- 300 a year, one in the foot of each operator mast on a palletizing station.
- It gives the mast's fixing screws something to pull on.
- The mast is an 80 × 40 mm steel tube with 5 mm wall and 3 mm inner corner radius. The piece lies against the inside of one 80 mm wall, and goes in from the open lower end.
- Datum: lower end of the tube, middle of that wall.
- The tube's lower end stands on a flat steel bar, so nothing may stick out below it.
- Four M8 screws come through the wall at ±22 mm, 13 and 44 mm up. They reach 10 mm past its inner face.
- A cable bush for a 24 mm hole passes through at 29 mm up, on the middle line. The cables then turn upward inside the tube.
- Each upper screw pulls with up to 1.7 kN when someone leans on the mast.

Threads in the tube's own 5 mm wall would give an M8 screw only four turns, and its pull would bend the flat of the wall. A separate 10 mm plate gives eight turns and uses the screws' full reach.

The flat inside the tube is 70 − 2 × 3 = 64 mm wide. I make the plate 63 mm, so that it lies flat between the corner radii and brings the pull close to the tube's corners, where the wall is stiff. It is 58 mm high, which leaves 14 mm above the axes of the upper threads. In the tube's 30 mm depth it still leaves 20 mm for the cables to turn.

It is laser-cut S235, because it is welded in at the tube's open end. Its lower edge is flush with that end, so the weld there is ground flush, or the mast wouldn't sit down on its bar. The cable hole is cut at the same time, and the four threads are tapped right through while the plate is still loose and easy to clamp.

The part in FreeCAD (millimetres):

```python
"""Nut plate. Welded into the mast's foot: it takes the screws' pull to the corners of the tube."""

import FreeCAD as App
import Part
from FreeCAD import Vector

END_PLATE_HOLE, END_PLATE_HOLE_Z = 24, 84
CROSS_BAR_H, CROSS_BAR_Z = 30, 40
MAST_SCREW, MAST_SCREW_Y, MAST_SCREW_Z = 8, 22, (68, 99)
MAST_Z = CROSS_BAR_Z + CROSS_BAR_H / 2
NUT_PLATE_W, NUT_PLATE_H, NUT_PLATE_T = 63, 58, 10  # in the foot of the mast
DOWN = Vector(0, 0, -1)


def drill(shape, places, diameter, depth):
    return shape.cut([Part.makeCylinder(diameter / 2, depth, p, DOWN) for p in places])


def tap(shape, places, size, depth):
    """Threads, plain at their major diameter."""
    return drill(shape, places, size, depth)


def mast_screws(x):
    return [(x, y, z) for y in (-MAST_SCREW_Y, MAST_SCREW_Y) for z in MAST_SCREW_Z]


def nut_plate_threads():
    return [Vector(y, z - MAST_Z, NUT_PLATE_T) for _, y, z in mast_screws(0)]


plate = Part.makeBox(NUT_PLATE_W, NUT_PLATE_H, NUT_PLATE_T, Vector(-NUT_PLATE_W / 2, 0, 0))
plate = plate.makeFillet(3, [e for e in plate.Edges if e.BoundBox.ZLength > NUT_PLATE_T / 2])
plate = tap(plate, nut_plate_threads(), MAST_SCREW, NUT_PLATE_T)
plate = drill(plate, [Vector(0, END_PLATE_HOLE_Z - MAST_Z, NUT_PLATE_T)], END_PLATE_HOLE, NUT_PLATE_T)

result = plate
Part.show(result)
```
